When a spring-driven circuit breaker closes, twin cams push a pair of rollers. Two equal links, one outside each roller, tie the rollers' pin to an anchor pin, so that the rollers swing on an arc.

- Both pins are 9.97 mm, 65 mm apart. The links swing 30°.
- Each roller's outer face is 15.5 mm from the middle plane, and a fixed bearing housing begins at 23 mm. Between them must fit the link, its side play and 2.7 mm of pin end.
- At the closest, the line between the pins passes 32 mm from the camshaft's axis, where a 27 mm ring sits.
- The pair together is pulled with 0.78 kN while the breaker is closed, and takes blows at each closing and opening.
- Life is 10,000 operations, greased, at −40 to 40 °C in a closed outdoor box.
- 2,400 links are needed a year.

The room across the link decides its thickness. From roller to housing there are 7.5 mm, and the pin's end takes 2.7 mm. A 4 mm strap leaves 0.5 mm of play at the roller and 0.3 mm at the housing.

That is thick enough. Each link is pulled with 390 N, and its weakest section, beside an eye, is (22 − 10) × 4 = 48 mm², so the stress is 8 N/mm², which leaves plenty for the blows. The pin presses on its eye with 390 / (10 × 4) = 10 N/mm².

The strap is 22 mm wide with round ends, which leaves 6 mm of steel round each 10 mm eye. Its edge passes the ring on the camshaft by 32 − 11 − 13.5 = 7.5 mm.

A flat strap with two holes needs no tool of its own, so I have it laser-cut from S355 plate. Only the eyes need accuracy, as they set where the rollers run. They are reamed 65 mm apart.

The part in CadQuery (millimetres):

```python
"""Guide link."""

import cadquery as cq

PIN_D = 10
EYE_R = 11
STRAP_T = 4
GUIDE_LINK = 65

length = GUIDE_LINK

result = (
    cq.Workplane("XY")
    .center(length / 2, 0)
    .slot2D(length + 2 * EYE_R, 2 * EYE_R)
    .extrude(STRAP_T)
    .pushPoints([(-length / 2, 0), (length / 2, 0)])
    .circle(PIN_D / 2)
    .cutThruAll()
)
```
